Body of a hand-held ultrasonic head. Heights run up from the face where its probe seats.

- Retainer: M29 × 0.75, 5 long, Ø31.75 collar seating at 54.5; its inner end is at 59.5.
- Vibrating stack, entering from below: Ø27 flange from 61.1 to 63.6, with a 2 mm cord O-ring on Ø23.5 each side, to be squeezed to 1.6. Above it, flats 20.4 apart up to 68. Two solder tabs reach radius 11.
- Insulating tube, Ø26 × 51, round the stack.
- Thumb switch at 123: M8 × 0.5, 10 mm head, sealing on a flat.
- End cap, flush at 148: Ø26.9 for 13, then a cone to Ø26.1; O-ring 16 down; four M3 set screws 10.5 down, which also ground the housing.
- Stand: a 32 mm cup.

A user may grip it against a wrench, with 4 N m; the stack must not turn over 5°. The whole head may weigh 350 g. Splashes. 1,500 a year.

For weight in the hand the housing is 6061 aluminium, about 60 g; stainless steel would be near 176. It is turned from tube, which saves boring out a solid bar, and anodised with its threads left bare so that the set screws make contact. At Ø31.75 it drops into the cup with 0.25 to spare.

A 2.5 ledge at 65.2 leaves the upper O-ring its 1.6. The seat there is Ø28.2: the squeezed cord spreads to about 2.3 and fills the 2.35 beside the driver, so the rings centre the stack.

The ledge's opening is Ø24.6 with flats 21.2 apart. They stand 0.4 off the driver's flats and catch them after about 4°. The solder tabs pass through the round ends.

Above, a 26.2 bore takes the insulating tube, and a 27 bore with a short cone stops the cap flush. A spot face 1 deep gives the switch a flat 11 wide for its 10 mm head, and leaves 1.8 of wall for its thread.

The model, in FreeCAD:

```python
"""Converter housing. Its threads are left bare, so that the set screws bond it to the cap."""

import FreeCAD as App
import Part
from FreeCAD import Vector

HOLDER_Z = 230
LIP_H = 2.5
JOINT_Z = 180
HOUSING_D, HOUSING_TOP, CAP_SCREW_DOWN = 31.75, 148, 10.5
SEAT_Z = HOLDER_Z + LIP_H - JOINT_Z
FLANGE_T = 2.5
COLLAR_T = 2
RETAINER_L = 5
RETAINER_THREAD = 29
RETAINER_BORE = 24.6
LEDGE_T = 2.5
HOUSING_BORE = 26.2
CORD_GAP = 1.6
MOUNT_BORE = 28.2
LEDGE_FLATS = 21.2
LEDGE_R = 2
HOUSING_Z = SEAT_Z + COLLAR_T
FLANGE_Z = HOUSING_Z + RETAINER_L + CORD_GAP
LEDGE_Z = FLANGE_Z + FLANGE_T + CORD_GAP
LINER_Z = LEDGE_Z + LEDGE_T
CAP_BORE = 27
CAP_SEAT = 13
CAP_CONE = 1
THUMB_Z = 123
THUMB_TURN = 180
THUMB_THREAD = 8
SPOT_D = 12
SPOT_DEEP = 1
BREAK = 0.3


def turned(*points):
    """A solid of revolution about z, from (diameter, z) corners."""
    corners = [Vector(d / 2, 0, z) for d, z in points]
    profile = Part.Face(Part.makePolygon(corners + corners[:1]))
    return profile.revolve(Vector(0, 0, 0), Vector(0, 0, 1), 360)


def rims(part, d, z):
    """The round edges of that diameter at that height."""
    return [e for e in part.Edges if isinstance(e.Curve, Part.Circle) and abs(e.Curve.Radius - d / 2) < 1e-3 and abs(e.Curve.Center.z - z) < 1e-3]


HOUSING_THREAD_L = RETAINER_L + 1.5
CAP_SCREW_Z = HOUSING_TOP - CAP_SCREW_DOWN

part = turned((RETAINER_THREAD, HOUSING_Z), (HOUSING_D, HOUSING_Z), (HOUSING_D, HOUSING_TOP), (CAP_BORE, HOUSING_TOP), (CAP_BORE, HOUSING_TOP - CAP_SEAT),
              (HOUSING_BORE, HOUSING_TOP - CAP_SEAT - CAP_CONE), (HOUSING_BORE, LINER_Z), (0, LINER_Z), (0, LEDGE_Z), (MOUNT_BORE, LEDGE_Z),
              (MOUNT_BORE, HOUSING_Z + HOUSING_THREAD_L), (RETAINER_THREAD, HOUSING_Z + HOUSING_THREAD_L))
part = part.makeChamfer(BREAK, rims(part, HOUSING_D, HOUSING_TOP) + rims(part, HOUSING_D, HOUSING_Z))

# the tabs and their leads pass its round ends
opening = Part.makeCylinder(RETAINER_BORE / 2, LEDGE_T, Vector(0, 0, LEDGE_Z))
opening = opening.common(Part.makeBox(LEDGE_FLATS, HOUSING_D, LEDGE_T, Vector(-LEDGE_FLATS / 2, -HOUSING_D / 2, LEDGE_Z)))
corners = [e for e in opening.Edges if abs(e.BoundBox.ZLength - LEDGE_T) < 1e-3]
part = part.cut(opening.makeFillet(LEDGE_R, corners))

for turn, z, d, start in [*[(90 * k, CAP_SCREW_Z, 3, 0) for k in range(4)], (THUMB_TURN, THUMB_Z, THUMB_THREAD, 0), (THUMB_TURN, THUMB_Z, SPOT_D, HOUSING_D / 2 - SPOT_DEEP)]:
    out = App.Rotation(Vector(0, 0, 1), turn).multVec(Vector(1, 0, 0))
    part = part.cut(Part.makeCylinder(d / 2, HOUSING_D, Vector(0, 0, z) + out * start, out))

result = part
Part.show(result)
```
